We need the seat that takes the steering force from a ball joint's ball. Measure from the ball's centre, with plus toward the stud.

The ball is 27.94 mm and needs a 28 mm seat. The housing's bore is 35.5 H7 from -3.5 to a flat floor at +9, with a 1 mm corner radius and a 24 mm opening. Behind that the bore is 36 mm, and the seat goes in that way. The stud's neck tilts 25° and then reaches out to 11.6 mm from the axis at the floor.

A second, sprung seat starts at -5.5. It must not turn against this one; it has two opposite keyways, 6.5 mm wide, starting 15.75 mm from the axis. Grease has to pass from back to front.

Loads are 5 kN sideways, which must not push the sprung seat back, and up to 1.6 kN toward the floor. Quantity: 100,000 a year.

Sideways force must stay in this piece, so it reaches 4 mm behind the ball's equator. There the bore is straight at 28 mm; a spherical seat would stop the ball entering from the back. Ahead of the equator it is spherical down to a 24 mm bore, which clears the tilted neck.

Sintered steel suits a small ring with grooves. It is pressed to shape, hardened, ground and filled with oil. The outside is 35.54 mm, 0.04 tight in its bore yet free through the 36 mm one. A 1.4 mm chamfer clears the floor's corner radius.

Four grease grooves, 2.5 mm wide and 0.8 deep, run through seat and bore along the pressing axis. Two dogs, 6 mm wide, stand 3 mm off the back face. They cross the 1.5 mm gap and enter the keyways by another 1.5 mm, with 0.25 mm of play on each side.

CAD program (CadQuery, mm):

```python
"""Fixed bearing."""

import math

import cadquery as cq

POCKET_FLOOR = 9
POCKET_CORNER = 1
FIXED_D = 35.5
FIXED_FACE = -4
SEAT_D = 28
PRESS_FIT = 0.04
BEARING_CHAMFER = 0.4
FIXED_BORE = 24
GROOVES, GREASE_W, GREASE_DEPTH = 4, 2.5, 0.8
DOG_R = 16
DOG_W = 6
DOG_H = 3
DOG_CORNER = 0.5


def bearing(d, bore, face, back, back_chamfer):
    """A seat that is spherical above the ball's equator and straight below, with grease grooves that run on through its bore."""
    r, floor = d / 2, bore / 2 + GREASE_DEPTH
    seat_r = SEAT_D / 2
    angle = math.acos(bore / SEAT_D)
    ring = (
        cq.Workplane("XZ")
        .moveTo(seat_r, face)
        .lineTo(r, face)
        .lineTo(r, back - back_chamfer)
        .lineTo(r - back_chamfer, back)
        .lineTo(bore / 2, back)
        .lineTo(bore / 2, seat_r * math.sin(angle))
        .threePointArc(
            (seat_r * math.cos(angle / 2), seat_r * math.sin(angle / 2)),
            (seat_r, 0),
        )
        .close()
        .revolve(360, (0, 0, 0), (0, 1, 0))
    )
    groove = (
        cq.Workplane("XZ")
        .center(0, -SEAT_D / 2)
        .slot2D(2 * SEAT_D + 2 * GREASE_DEPTH, SEAT_D + 2 * GREASE_DEPTH, 90)
        .extrude(GREASE_W / 2, both=True)
        .union(
            cq.Workplane("XZ")
            .rect(2 * floor, 2 * SEAT_D)
            .extrude(GREASE_W / 2, both=True)
        )
    )
    for k in range(GROOVES // 2):
        ring = ring.cut(groove.rotate((0, 0, 0), (0, 0, 1), (k + 0.5) * 360 / GROOVES))
    return ring


def dogs(play=0):
    """The outline of both dogs, or with play of their keyways."""
    y = DOG_R + DOG_W / 2
    return (
        cq.Sketch()
        .push([(0, y), (0, -y)])
        .rect(DOG_W + 2 * play, DOG_W + 2 * play)
        .reset()
        .vertices()
        .fillet(DOG_CORNER + play)
    )


d = FIXED_D + PRESS_FIT
fixed_dogs = (
    cq.Workplane("XY", origin=(0, 0, FIXED_FACE))
    .placeSketch(dogs())
    .extrude(-DOG_H)
    .intersect(
        cq.Workplane("XY", origin=(0, 0, FIXED_FACE)).circle(d / 2).extrude(-DOG_H)
    )
)
fixed = bearing(
    d, FIXED_BORE, FIXED_FACE, POCKET_FLOOR, POCKET_CORNER + BEARING_CHAMFER
).union(fixed_dogs)

result = fixed
```
